Close the top of a robot's hollow upper arm, so that dust from the belt inside doesn't reach the wafers.

Origin at the shoulder axis, on the arm's rim; the elbow axis is at x 170. The rim is 7 mm wide. Its outer edge runs round the shoulder at radius 44 and round the elbow at 35, joined by tangents. It has M3 threads at (0, ±40.5) and (201.5, 0). A hub 44 mm across turns about the elbow axis and stands up through the cover's plane. The forearm swings across 6 mm above the rim. Cables inside lie almost level with the rim.

There is no load but its own weight and the arm's acceleration. It comes off for belt work, after the forearm. 25 a year.

Cables lie right under the rim and the forearm sweeps 6 mm above it, so the cover has to be a flat plate: no lip inward, no ribs outward. It is laser-cut from 5052 sheet, which keeps weight off the moving arm.

At 2 mm thick it takes a third of the height. The M3 button heads add 1.65, which leaves 6 − 2 − 1.65 = 2.35 mm under the forearm. The outline follows the arm's own edge.

The hole at the elbow is 45 mm for the 44 mm hub. A 0.5 mm gap all round is narrow enough to hold most of the dust back, and wide enough that a cover screwed on slightly off centre doesn't rub. Three plain holes match the rim's threads; three screws are soon undone.

The part in build123d (millimetres):

```python
"""Upper arm cover. Here z = 0 is the arm's underside, so the rim, on which the cover lies, is at z = 28."""

import itertools
import math
from typing import NamedTuple
from build123d import *

X, Y, Z = Vector(1, 0, 0), Vector(0, 1, 0), Vector(0, 0, 1)
CUT = Mode.SUBTRACT
PITCH = {2.5: 0.45, 3: 0.5, 4: 0.7, 5: 0.8, 6: 1, 8: 1.25, 10: 1.5}
CLEARANCE = {3: 3.4, 4: 4.5, 5: 5.5, 6: 6.6, 8: 9, 10: 11}
COUNTERBORE = {3: 6.5, 4: 8, 5: 10, 6: 11, 8: 15, 10: 18}
SCREW_NAMES = {"ISO4762": "Cap screw", "ISO7380": "Button screw", "ISO10642": "Countersunk screw", "ISO4026": "Set screw", "shoulder": "Shoulder screw"}
FORMING = {"TAPPING": "Tapping pan screw", "WOOD": "Tapping countersunk screw"}  # screws that form their thread in plastics
SUNK_HEAD = {"ISO10642": 1.12, "WOOD": 1}  # radius of a countersunk head, in diameters of its screw
LINK = 170
LINK_WALL = 7
LINK_COVER = 2
UPPER_LINK = (44, 35, 28, 8.5)
HUB_D = 44


def pm(half, middle=0):
    """The two places that lie half to each side of the middle."""
    return (middle - half, middle + half)


def grid(*axes):
    return list(itertools.product(*[a if isinstance(a, (tuple, list)) else [a] for a in axes]))


def polar(radius, angle, *z):
    return (radius * math.cos(math.radians(angle)), radius * math.sin(math.radians(angle)), *z)


def turn_by(place, way):
    """A direction of a module, as it lies in the product."""
    return (place * Pos(way)).position - place.position


def outline(corners):
    """A face from corners (u, v) or (u, v, radius)."""
    spots, runs = [Vector(c[0], c[1]) for c in corners], []
    for k, corner in enumerate(corners):
        p, r = spots[k], corner[2] if len(corner) > 2 else 0
        a, b = (spots[k - 1] - p).normalized(), (spots[(k + 1) % len(spots)] - p).normalized()
        half = math.radians(a.get_angle(b)) / 2
        runs.append([p + a * (r / math.tan(half)), p + (a + b).normalized() * (r / math.sin(half) - r), p + b * (r / math.tan(half))] if r else [p])
    edges = []
    for run, following in zip(runs, runs[1:] + runs[:1]):
        if len(run) == 3:
            edges.append(Edge.make_three_point_arc(*run))
        if (run[-1] - following[0]).length > 1e-6:
            edges.append(Edge.make_line(run[-1], following[0]))
    return Face(Wire(edges))


def prism(axis, sketch, span, mode=Mode.ADD):
    """Extrudes a sketch, an outline or several outlines along an axis. They lie in (y, z) for X, (x, z) for Y and (x, y) for Z."""
    if isinstance(sketch, list):
        faces = [outline(corners) for corners in (sketch if isinstance(sketch[0], list) else [sketch])]
    else:
        faces = sketch.faces()
    place = Pos(axis * min(span)) * (Plane.YZ if axis == X else Plane.XZ if axis == Y else Plane.XY).location
    extrude([place * face for face in faces], amount=abs(span[1] - span[0]), dir=axis, mode=mode)


def rods(d, points, way, length, mode=Mode.ADD):
    add([Solid.make_cylinder(d / 2, length, Plane(origin=p, z_dir=way)) for p in points], mode=mode)


def disc(d, zs, at=(0, 0), mode=Mode.ADD):
    rods(d, [(*at, min(zs))], Z, abs(zs[1] - zs[0]), mode)


def bore(d, zs, at=(0, 0)):
    disc(d, zs, at, CUT)


def two_rounds(r0, r1, apart):
    """The face round two circles on the x axis: a link, or the run of a belt."""
    angle = math.degrees(math.acos((r0 - r1) / apart))
    a, b = Vector(polar(r0, angle)), Vector(polar(r1, angle)) + X * apart
    c, d = Vector(b.X, -b.Y), Vector(a.X, -a.Y)
    return Face(Wire([Edge.make_line(a, b), Edge.make_three_point_arc(b, (apart + r1, 0), c), Edge.make_line(c, d), Edge.make_three_point_arc(d, (-r0, 0), a)]))


class Screws(NamedTuple):
    """Screws of one size. Each spot is a point on the face of the tapped piece, and the way in which the shank points."""

    standard: str
    d: int
    length: int
    grip: float  # from that face back to the head's seat
    sunk: float  # depth of the counterbore
    spots: list

    @property
    def name(self):
        if self.standard in FORMING:
            return f"{FORMING[self.standard]} {self.d}x{self.length}"
        return f"{SCREW_NAMES[self.standard]} M{self.d}x{self.length}"

    @property
    def depth(self):
        return self.length - self.grip + 3 * PITCH[self.d]

    def at(self, *places):
        return self._replace(spots=[((place * Pos(p)).position, turn_by(place, way)) for place in places for p, way in self.spots])

    def mirrored(self, axis):
        """These screws and their mirror image across the plane square to the axis."""
        return self._replace(spots=self.spots + [tuple(v - axis * (2 * v.dot(axis)) for v in spot) for spot in self.spots])


def cap(d, length, grip, way, points, sunk=0, standard="ISO4762"):
    return Screws(standard, d, length, grip, sunk, [(Vector(p), Vector(way)) for p in points])


def button(d, length, grip, way, points, sunk=0):
    return cap(d, length, grip, way, points, sunk, "ISO7380")


def clear(*patterns):
    """Clearance holes for these screws, with their counterbores or countersinks."""
    for s in patterns:
        seats = [Plane(origin=p - way * s.grip, z_dir=way) for p, way in s.spots]
        add([Solid.make_cylinder(CLEARANCE[s.d] / 2, s.grip + 1, at.offset(-0.5)) for at in seats], mode=CUT)
        if s.sunk:
            add([Solid.make_cylinder(COUNTERBORE[s.d] / 2, s.sunk, at.offset(-s.sunk)) for at in seats], mode=CUT)
        if rim := SUNK_HEAD.get(s.standard):
            add([Solid.make_cone(rim * s.d, s.d / 2, (rim - 0.5) * s.d, at) for at in seats], mode=CUT)


def link_cover_screws(link):
    root, tip = link[0] - LINK_WALL / 2, link[1] - LINK_WALL / 2
    return button(3, 8, LINK_COVER, -Z, [(LINK + tip, 0, link[2]), *grid(0, pm(root), link[2])])


link = UPPER_LINK

with BuildPart() as cover:
    zs = (link[2], link[2] + LINK_COVER)
    prism(Z, two_rounds(*link[:2], LINK), zs)
    bore(HUB_D + 1, zs, (LINK, 0))
    clear(link_cover_screws(link))

result = cover.part
```
